- Upright rib in the plane of a quadcopter's arm; it joins roof, arm, floor and the rope drum's bracket. The vehicle lands on the drum.
- Datum: r from the centre line, z from the arm's top face.
- Arm: z = −7 to 0, its root slotted to r = 54. Core plates 1 mm thick lie above and below it, slotted from r = 40.8 outward.
- Roof: 1.5 mm thick, underside at z = 35.5, slotted from r = 22 outward. Floor: 1.5 mm thick, underside at −39.5, slotted from r = 30 outward.
- Bracket: M2.5 screw from the side at r = 30.5, z = −43.5; its body fills r < 26.
- Keep clear: battery, r < 25.5 from z = −34 to −10; circuit boards, r < 37.5 from z = 2 to 13; propeller, r > 70 above the arm.
- Load: 90 N up at the foot.
- 40 a year.

Buckling of the leg decides the material. From the core down to the foot screw it is 35.5 mm long and at least 8 mm wide, apart from the floor's notch and the holes. In 1.5 mm 7075-T6, free to sway at the foot, it holds π² × 71,500 × 2.25 / (4 × 35.5²) = 315 N. The same leg in phenolic laminate would buckle at about 35 N, under the 90 N load.

The notch leaves 4.5 mm of leg. With the screw 1.75 mm off that neck's middle, the stress there is about 44 MPa.

The joints with roof, arm and floor are half laps, and a screw hole takes the bracket, so one flat laser-cut piece locates four others. The 7.2 mm notch for the arm opens outward from r = 54. The 1.6 mm notches for roof and floor open inward, and the notch mouths have 0.5 mm lead-ins. The inner edge arches round the boards and steps out past the battery. Six holes take out weight and give cable ties a way through. It is tumbled and anodised.

The model, in build123d:

```python
"""Cage rib. Drawn flat: x is the distance from the centre line and y the height above the arm's top face. It is bonded into its arm's fork, and screwed to the spool bracket at its foot."""

from build123d import *

CLEAR = {2: 2.2, 2.5: 2.7, 3: 3.2}  # close clearance holes
LEAD_IN = 0.5  # at the mouth of each slot
SKIN_T, CORE_T = 0.3, 6.4
ARM_T = CORE_T + 2 * SKIN_T
CORE_PLATE_T = 1
RIB_T, PLATE_T = 1.5, 1.5
SLOT_PLAY, LAP_PLAY = 0.2, 0.05  # of a laser-cut slot, and of the push fit of roof and floor on the ribs
RELIEF_D = 1.2  # the cutter's corner reliefs in routed slots
TOP_Z = 35.5
TOP_LAP_R = 22
BOTTOM_Z = -39.5
BOTTOM_LAP_R = 30
RIB_WAIST_R, RIB_INNER_R, RIB_TOE_R = 54, 41, 63
RIB_HOOK_R, RIB_FOOT_R, RIB_FOOT_Z = 14, (26.5, 34.5), -47
FOOT_SCREW_R, FOOT_SCREW_Z = 30.5, -43.5
RIB_CROWN = ((RIB_HOOK_R, 38.3), (25, 39.3), (34, 36), (41, 29), (57, 8.5), (RIB_TOE_R, 3))
RIB_ARCH = ((40, 8), (33, 23), (22, 32.5), (18, 33.5))
RIB_KNEE, RIB_SHIN_Z, RIB_BAY_Z = (RIB_TOE_R, -10.5), -35, (-30, -13)
RIB_HOLES = ((37, 26, 3.5), (42, 19, 4.5), (45.5, 11.5, 5.5), (51.5, 6, 3), (45, -17, 5), (36.5, -26, 4.5))


def slot(width, routed=False, depth=30):
    """A slot that ends square on the origin and opens toward +x."""
    with BuildSketch() as cut:
        Rectangle(depth, width, align=(Align.MIN, Align.CENTER))
        if routed:
            with Locations((RELIEF_D / 2, width / 2), (RELIEF_D / 2, -width / 2)):
                Circle(RELIEF_D / 2)
    return cut.sketch


lap = PLATE_T + 2 * LAP_PLAY
with BuildPart() as rib:
    with BuildSketch() as flat:
        with BuildLine():
            Line(RIB_CROWN[0], RIB_CROWN[1])
            ThreePointArc(*RIB_CROWN[1:4])
            Polyline(*RIB_CROWN[3:], RIB_KNEE, (RIB_FOOT_R[1], RIB_SHIN_Z), (RIB_FOOT_R[1], RIB_FOOT_Z), (RIB_FOOT_R[0], RIB_FOOT_Z),
                     (RIB_FOOT_R[0], RIB_BAY_Z[0]), (RIB_INNER_R, RIB_BAY_Z[1]), (RIB_INNER_R, CORE_PLATE_T + 2), RIB_ARCH[0])
            ThreePointArc(*RIB_ARCH[:3])
            Polyline(*RIB_ARCH[2:], (RIB_ARCH[3][0], TOP_Z + lap), (RIB_HOOK_R, TOP_Z + lap), RIB_CROWN[0])
        make_face()
        fillet(flat.vertices().group_by(Axis.Y)[0], 2)
        slots = ((RIB_WAIST_R, -ARM_T / 2, ARM_T + SLOT_PLAY, 0), (TOP_LAP_R, TOP_Z + lap / 2, lap, 180), (BOTTOM_LAP_R, BOTTOM_Z + PLATE_T - lap / 2, lap, 180))
        for r, z, width, way in slots:
            with Locations((r, z)):
                add(slot(width), rotation=way, mode=Mode.SUBTRACT)
        lips = (RIB_HOOK_R, RIB_ARCH[3][0], RIB_FOOT_R[0], RIB_TOE_R)
        chamfer([v for v in flat.vertices() for _, z, width, _ in slots if abs(abs(v.Y - z) - width / 2) < 0.001 and round(v.X, 2) in lips], LEAD_IN)
        for r, z, d in (*RIB_HOLES, (FOOT_SCREW_R, FOOT_SCREW_Z, CLEAR[2.5])):
            with Locations((r, z)):
                Circle(d / 2, mode=Mode.SUBTRACT)
    extrude(amount=RIB_T)

result = rib.part
```
